The upper of two plates, 50 mm apart, that join a cargo drone's six arms. Datum: hub centre, x along arm 1; mm.
- Each arm, every 60°: M4 bolts at radii 93 and 178, 21 either side of its axis, with 16 mm washers; a 5 mm dowel on the axis at 93.
- Legs, M4: (±145.5, ±84), (±145.5, ±54), (±101.5, ±54).
- Rim, M4: (25, −168), (−25, 168).
- Compass, M4: (−43, 134), (−14, 111), (15, 134).
- Radio and aerial, M3: (−20.1, −110.8), (−85.9, −72.8), (20.3, −106.7), (8.3, −122.7).
- Stop button, M3: (87.3, −91.5), (64.7, −104.5); its lead passes a 12 mm hole in its foot at (76, −98).
- Rubber balls with 7 mm necks, for 3 mm plate: (±67.5, ±39).
- Six plugs, out to radius 52, are pulled from above, once the deck is off: it is 152 × 94 and sits on the balls, 10 above the plate and over the plugs.
- Bending from each arm: 158 N·m.
- 200 a year.

The plate has to tie six arms together and still let a hand reach the plugs. The balls settle the thickness at 3 mm. Taken as two skins 53 mm apart, the plates carry 158 N·m as 3 kN each. Across an 86 mm edge less two 4.5 mm holes, that is 13 MPa; 7075-T6 leaves room for local bending. It is routed from flat sheet, which needs no tool.

The outline has twelve sides. A short 86 mm edge faces each arm, 195 mm from the centre, which leaves 9 mm beyond the outer washers. The long edges between them cut off metal that holds nothing.

With the deck pulled off its balls, a 136 mm hatch gives fingers 16 mm of room round the plugs and leaves 6.5 mm of metal at the ball holes. The dowel holes are 5.03 mm, so the plate drops over six dowels and still locates the arms. The button's lead gets a 16 mm hole: the foot's smaller one keeps the lead off the metal edge.

CAD program (build123d, mm):

```python
"""Upper plate."""

import math
from build123d import *

ARMS = 6
CLEAR = {3: 3.4, 4: 4.5, 5: 5.5}
HUB_R = 195
HUB_EDGE = 86
PLATE_T = 3
HATCH_D = 136
CLAMP_RS, CLAMP_BOLT_Y = (93, 178), 21
SPACER_R = 168
RIM_BOLT_X = 25
DOWEL_D = 5
DOWEL_SLIP = 0.03
SOCKET_BOLT_X = 22
SOCKET_BOLT_Y = 15
LEG_X, LEG_Y = SPACER_R * math.cos(math.radians(30)) - SOCKET_BOLT_X, SPACER_R / 2 - SOCKET_BOLT_Y
BUFFER_AT = 78
BUFFER_NECK = 7
RADIO_R = 106
RADIO_HOLES = 76
AERIAL_AT = (54, -62)
AERIAL_TURN = 233
AERIAL_HOLES = (56, 76)
STOP_AT = (76, -98)
HOLDER_SCREW_R = 13
STOP_WIRE_D = 12
COMPASS_AT = (-14, 128)
COMPASS_EARS = [(-29, 6), (0, -17), (29, 6)]
SIDES = (1, -1)


def turned(x, y, angle):
    c, s = math.cos(math.radians(angle)), math.sin(math.radians(angle))
    return x * c - y * s, x * s + y * c


def circle_of(radius, count, start=0):
    return [turned(radius, 0, start + 360 * k / count) for k in range(count)]


def corners(x, y):
    return [(sx * x, sy * y) for sx in SIDES for sy in SIDES]


def shifted(at, spots):
    return [(at[0] + x, at[1] + y) for x, y in spots]


ARM_ANGLES = [360 * k / ARMS for k in range(ARMS)]
CLAMP_BOLTS = [turned(r, s * CLAMP_BOLT_Y, a) for a in ARM_ANGLES for r in CLAMP_RS for s in SIDES]
DOWELS = circle_of(CLAMP_RS[0], ARMS)
LEG_BOLTS = [spot for sx, sy in ((1, 1), (-1, -1), (1, -1)) for spot in corners(LEG_X + sx * SOCKET_BOLT_X, LEG_Y + sy * SOCKET_BOLT_Y)]
RIM_BOLTS = [(s * RIM_BOLT_X, -s * SPACER_R) for s in SIDES]
COMPASS_SCREWS = shifted(COMPASS_AT, COMPASS_EARS)
BUFFERS = corners(*turned(BUFFER_AT, 0, 30))
PILLARS = [turned(RADIO_R, s * RADIO_HOLES / 2, ARM_ANGLES[4]) for s in SIDES] + shifted(AERIAL_AT, [turned(x, 0, AERIAL_TURN) for x in AERIAL_HOLES])
HOLDER_SCREWS = circle_of(HOLDER_SCREW_R, 2, 30)


def hub_outline():
    with BuildSketch() as outline:
        Polygon(*[turned(HUB_R, s * HUB_EDGE / 2, a) for a in ARM_ANGLES for s in (-1, 1)], align=None)
        fillet(outline.vertices(), 10)
    return outline.sketch


UPPER_HOLES = {CLEAR[4]: CLAMP_BOLTS + LEG_BOLTS + RIM_BOLTS + COMPASS_SCREWS, CLEAR[3]: PILLARS + shifted(STOP_AT, HOLDER_SCREWS), BUFFER_NECK: BUFFERS, DOWEL_D + DOWEL_SLIP: DOWELS}

with BuildPart() as plate:
    extrude(hub_outline(), amount=PLATE_T)
    Hole(HATCH_D / 2)
    with Locations(STOP_AT):
        Hole(STOP_WIRE_D / 2 + 2)  # the holder's foot keeps the lead off its edge
    for d, spots in UPPER_HOLES.items():
        with Locations(*spots):
            Hole(d / 2)

result = plate.part
```
